Two cable clamps of a 12/24 V converter need an insulating body that guides them and holds them to the circuit board. Its mate stands alongside at 20 mm centres. 40,000 a year.

Datum: board top z 0, midway between the poles, cable face y 0, mm. At each pole, x ±5:
- A steel cage, 7.8 x 7.4, slides along z at y 7.9, between z 0.1 and 22.8.
- An M4 screw on the same axis has a head 7 across, top at z 27.4. It must be able to rise 4.2 and stay captive; a 5.5 blade turns it.
- A brass bar, 5.4 x 1.6, lies at z 11.2 to 12.8 from y 4.4 back to a leg 7.8 wide, y 13.2 to 14.8, up to z 9.9. Two dimples stand 0.7 behind the leg.
- Cable enters at z 5.2 to 11.2.

The board has 2.5 holes at x ±7.8, y 18.5, and a 3.2 hole at x 0, y 19, within reach from below. Loads: 1.2 N m per screw, 100 N pull per cable.

Cage, screw and bar go in from below, so the pockets open downward and one mould core forms them; a front slide forms the cable entries. PA6 V0 is tough enough for a self-tapped boss and for 0.7 mm outer walls, which the 20 mm centres force.

Each pocket is 8 x 7.6 at the top, 0.1 mm clear of the cage all round, so the cage can't turn. Its ceiling at z 31.6 lets the screw rise 4.2, and a 6.2 mm hole in the 1 mm lip keeps the 7 mm head in. Slots 0.08 mm tight at the top grip the edges of the bar's leg.

Funnels narrow to 5.8 x 6 and guide strands in. Two 2.4 mm pegs take the tightening torque: 1.2 N m over 15.6 mm is 77 N each, 17 MPa in shear. The 10 mm boss takes a 2.9 mm tapping screw from below, which resists tipping. A clamped cable lies about 10 mm up, so each adds 100 x 10 / 16.6 = 60 N.

CAD program (FreeCAD, mm):

```python
"""Terminal body."""

import FreeCAD as App
import Part
from FreeCAD import Vector
from math import radians, tan

GAP = 0.2
PITCH = 10
NOSE, NOSE_Z, NOSE_TOP, RIB_TOP = 3, 1.9, 15.6, 13.8
MOUTH, MOUTH_Z, THROAT, THROAT_Z = (8.2, 12.2), 9, (5.8, 6), 8.2
BODY_FRONT, TOWER_BACK, BODY_BACK, BODY_H, HEEL_H = 2.4, 13.2, 17.2, 32.6, 14.6
BOSS_Y, BOSS_D, BOSS_H, PILOT_D, SPUR_T = 19, 6, 10, 2.4, 2  # screwed to the board from below
PEG_X, PEG_Y, PEG_D, PEG_L = 7.8, 18.5, 2.4, 2.2  # two pegs take the tightening torque
CAGE_FLOOR, RIDGE, LIFT = 4.9, 0.3, 6  # drawn open, the ridge on its floor level with the throat
CAGE_W = 7.8
CAGE_L = 7.4
CAGE_ROOF = 4
SCREW_Y = 7.9
SCREW_L = 12
HEAD_H = 2.6
LIP_D = 6.2
HEAD_PLAY = CAGE_ROOF + GAP  # backed right out, the screw leaves its thread before it meets the lip
BAR_T = 1.6
BAR_R = 1.3
TONGUE_W = 5.4
LEG_W = 7.8
LEG_Y = 13.2
GRIP = 0.08
DIMPLE_H = 0.7
TONGUE_Z = CAGE_FLOOR + RIDGE + LIFT
TIP_Z, LEG_H = TONGUE_Z + BAR_T, TONGUE_Z - BAR_R


def lean(height, angle):
    return height * tan(radians(angle))


def front(wire, y):
    """Stand a wire drawn in XY upright at y."""
    return wire.rotated(Vector(0, 0, 0), Vector(1, 0, 0), 90).translated(Vector(0, y, 0))


def panel(x0, x1, y0, y1, radius):
    """A rounded rectangle by its sides."""
    corners = [(x1 - radius, y1 - radius, 0), (x0 + radius, y1 - radius, 90),
               (x0 + radius, y0 + radius, 180), (x1 - radius, y0 + radius, 270)]
    arcs = [Part.makeCircle(radius, Vector(x, y, 0), Vector(0, 0, 1), a, a + 90) for x, y, a in corners]
    edges = []
    for arc, following in zip(arcs, arcs[1:] + arcs[:1]):
        edges += [arc, Part.makeLine(arc.Vertexes[-1].Point, following.Vertexes[0].Point)]
    return Part.Wire(edges)


def drafted_block(x0, x1, y0, y1, height, inset):
    """A block on z = 0 by the sides of its foot, each side leaning in by inset at the top."""
    # a wedge tapers along y, so it is made lying down and then stood up
    wedge = Part.makeWedge(x0, 0, -y1, -y1 + inset, x0 + inset,
                           x1, height, -y0, -y0 - inset, x1 - inset)
    return wedge.rotated(Vector(0, 0, 0), Vector(1, 0, 0), 90)


def terminal_entries():
    """What the front slide forms: two funnels and their throats."""
    entries = []
    for x in (-PITCH / 2, PITCH / 2):
        w, h = MOUTH
        mouth = front(panel(x - w / 2, x + w / 2, MOUTH_Z - h / 2, MOUTH_Z + h / 2, 0.8), 0)
        w, h = THROAT
        throat = front(panel(x - w / 2, x + w / 2, THROAT_Z - h / 2, THROAT_Z + h / 2, 0.2), NOSE)
        funnel = Part.makeLoft([mouth, throat], True, True)
        entries.append(funnel.fuse(Part.Face(throat).extrude(Vector(0, 2, 0))))
    return entries


def terminal_outside():
    half = PITCH - 0.02
    tower, heel = [drafted_block(-half, half, BODY_FRONT, back, height, lean(height, 0.5))
                   for back, height in ((TOWER_BACK, BODY_H), (BODY_BACK, HEEL_H))]
    nose = Part.makeBox(2 * (half - 0.15), NOSE, NOSE_TOP - NOSE_Z, Vector(0.15 - half, 0, NOSE_Z))
    # a spur behind the heel carries the pegs
    x, y0, y1 = half - 0.3, BODY_BACK - 2, PEG_Y + PEG_D / 2 + 0.6
    d = lean(SPUR_T, 1)
    foot = panel(-x, x, y0, y1, 1)
    top = panel(-x + d, x - d, y0 + d, y1 - d, 1 - d).translated(Vector(0, 0, SPUR_T))
    spur = Part.makeLoft([foot, top], True, True)
    boss = Part.makeCone(BOSS_D / 2, BOSS_D / 2 - 0.1, BOSS_H, Vector(0, BOSS_Y, 0))
    return tower.fuse([heel, nose, spur, boss]).removeSplitter()


def terminal_pocket():
    """The room for one cage and its screw, and behind it two slots that grip the edges of the bar's leg."""
    ceiling = TIP_Z + SCREW_L + HEAD_H + HEAD_PLAY
    rooms = [(ceiling, CAGE_W + GAP, SCREW_Y - (CAGE_L + GAP) / 2, SCREW_Y + (CAGE_L + GAP) / 2),
             (TIP_Z + GAP, TONGUE_W + GAP, SCREW_Y, LEG_Y + BAR_T + DIMPLE_H + GAP / 2),
             (LEG_H, LEG_W + GAP / 2, LEG_Y + GRIP / 2, LEG_Y + BAR_T - GRIP / 2)]
    pocket = Part.makeCylinder(LIP_D / 2, BODY_H - ceiling, Vector(0, SCREW_Y, ceiling))
    blocks = []
    for top, width, near, far in rooms:  # sized at the top, wider at the foot
        d = lean(top, 0.5)
        blocks.append(drafted_block(-width / 2 - d, width / 2 + d, near - d, far + d, top, d))
    return pocket.fuse(blocks).removeSplitter()


def make_terminal_body():
    # the funnels' upper slope runs across the ribs
    brow = MOUTH_Z + MOUTH[1] / 2
    slope = Part.Face(Part.makePolygon([Vector(-PITCH, 0, RIB_TOP), Vector(-PITCH, 0.85, RIB_TOP),
                                        Vector(-PITCH, 0, brow - 0.1), Vector(-PITCH, 0, RIB_TOP)]))
    body = terminal_outside().cut(slope.extrude(Vector(2 * PITCH, 0, 0)))
    body = body.cut(terminal_entries())
    pocket = terminal_pocket()
    body = body.cut([pocket.translated(Vector(x, 0, 0)) for x in (-PITCH / 2, PITCH / 2)])
    body = body.cut(Part.makeCone(PILOT_D / 2, PILOT_D / 2 - lean(BOSS_H, 0.5), BOSS_H, Vector(0, BOSS_Y, 0)))
    pegs = [Part.makeCylinder(PEG_D / 2, PEG_L, Vector(x, PEG_Y, -PEG_L)) for x in (-PEG_X, PEG_X)]
    return body.fuse(pegs).removeSplitter()


result = make_terminal_body()
Part.show(result)
```
